This plate carries the arms, legs and power board of a spray hexacopter; 2,000 a year. Datum: body centre, y to the rear, mm.
- Six arm roots stand on it at 0, 60 ... 300° from x. M4 screws come down through each at 112, 137 and 162 out, 14 to either side. An arm pulls outward with 2.7 kN.
- At 30, 90 ... 330°, M3 screws from below hold the board's standoffs (radius 64) and the lower shell (radius 80).
- Leg sockets hang from M4 screws, driven from above, at (±98, ±62), (±136, ±55), (±136, ±69).
- 12 mm posts pass at (0, ±162) and (±123, ±111).
- Leads up to 8.5 thick pass at (−98, 92), (−105, 111), (−120, 93), (−103, −96).
- Room ends at radius 175 on the arms' axes, 169 between them.

Keep it light. The arms' screws must come out with the shell still on.

The 2.7 kN pull and the legs call for a stiff sheet that doesn't creep under its screws, so I take 6061-T6, 3.04 mm thick, routed and anodised.

The outline has twelve sides, 344 mm across the arms and 332 mm between them, which leaves 3 mm to the room's limits. The arms' screws must turn with no spanner below, so their 36 holes are 5.4 mm, for M4 nuts pressed into the plate. The six shell holes are 4.2 mm, for M3 press-in nuts. Board and socket screws pass through clear holes.

To save mass, a 104 mm window opens under the board and leaves 10 mm to its screw holes. Six 40 mm windows lie before the arms, and two larger ones at front and rear. Notches 17 mm wide clear the posts by 2.5 mm a side. One bay in the edge passes three leads together; the fourth has a 16 mm hole.

CAD program (CadQuery, mm):

```python
"""Lower plate. Its underside is at z = 0, 20.04 mm below the body's centre."""

import math
import cadquery as cq

ARM_ANGLES = range(0, 360, 60)
GAP_ANGLES = range(30, 360, 60)
POSTS = [(0, -162), (0, 162), *[(sx * 123, sy * 111) for sx in (1, -1) for sy in (1, -1)]]  # where the 12 mm posts pass
LOWER_T = 3.04
LIGHTENING_D, SIDE_WINDOW_D, SIDE_WINDOW_R = 104, 40, 80  # in the lower plate: under the board, and before each arm
END_WINDOW = [(24, 92), (54, 144)]  # its right corners, at the front and at the rear
PLATE_R, PLATE_TIP_R, PLATE_CORNER, PLATE_NOTCH_D = 166, 172, 6, 17
SHELL_SCREW_R = 80
ROOT_SCREWS = [(r, side * 14) for r in (112, 137, 162) for side in (1, -1)]
M3_CLEAR = 3.4
M4_CLEAR = 4.5
CLINCH = {3: (4.2, 6.3, 1.5), 4: (5.4, 7.9, 2)}  # self-clinching nuts by their thread: hole, body, height
BOARD_SCREW_R = 64
GLAND_HOLES = [(-120, 93), (-103, -96)]  # for the sensor's lead, and for that of the buyer's pump
PUMP_WINDOW_D = 16
LEAD_BAY = [(-80, 83), (-120, 152), (-160, 83)]  # keeps the lower plate's edge clear of the leads
LEG_Y = 62
FLANGE_SCREWS = [(98, 0), (136, -7), (136, 7)]


def sin(degrees):
    return math.sin(math.radians(degrees))


def cos(degrees):
    return math.cos(math.radians(degrees))


def turned(x, y, angle):
    return x * cos(angle) - y * sin(angle), x * sin(angle) + y * cos(angle)


def post_angle(x, y):
    """The way in which a post's notch opens to the plate's edge, in degrees from x."""
    return 30 + 60 * round((math.degrees(math.atan2(y, x)) - 30) / 60)


def around(points, angles=ARM_ANGLES):
    return [turned(x, y, a) for a in angles for x, y in points]


def twelve_sides(tip, side):
    """Corners of a plan with six sides across the arms and six between them."""
    y = (side - tip * cos(30)) / sin(30)
    return around([(tip, -y), (tip, y)])


ROOT_HOLES = around(ROOT_SCREWS)
SHELL_HOLES = around([(SHELL_SCREW_R, 0)], GAP_ANGLES)
BOARD_HOLES = around([(BOARD_SCREW_R, 0)], GAP_ANGLES)
SOCKET_HOLES = [(sx * x, sy * LEG_Y + y) for sx in (1, -1) for sy in (1, -1) for x, y in FLANGE_SCREWS]


def prism(points):
    return cq.Workplane("XY").polyline(points).close().extrude(LOWER_T)


end_window = prism([*END_WINDOW, *[(-x, y) for x, y in reversed(END_WINDOW)]])
plate = (
    prism(twelve_sides(PLATE_TIP_R, PLATE_R))
    .cut(prism(LEAD_BAY))
    .cut(end_window)
    .cut(end_window.rotate((0, 0, 0), (0, 0, 1), 180))
    .edges("|Z")
    .fillet(PLATE_CORNER)
)
for x, y in POSTS:
    angle = post_angle(x, y)
    notch = (
        cq.Workplane("XY")
        .center(x + PLATE_NOTCH_D / 2 * cos(angle), y + PLATE_NOTCH_D / 2 * sin(angle))
        .slot2D(2 * PLATE_NOTCH_D, PLATE_NOTCH_D, angle)
        .extrude(LOWER_T)
    )
    plate = plate.cut(notch)

screws = [(CLINCH[4][0], ROOT_HOLES), (CLINCH[3][0], SHELL_HOLES), (M3_CLEAR, BOARD_HOLES), (M4_CLEAR, SOCKET_HOLES)]
windows = [(PUMP_WINDOW_D, GLAND_HOLES[1:]), (SIDE_WINDOW_D, around([(SIDE_WINDOW_R, 0)])), (LIGHTENING_D, [(0, 0)])]
for d, places in screws + windows:
    plate = plate.cut(cq.Workplane("XY").pushPoints(places).circle(d / 2).extrude(LOWER_T))

result = plate
```
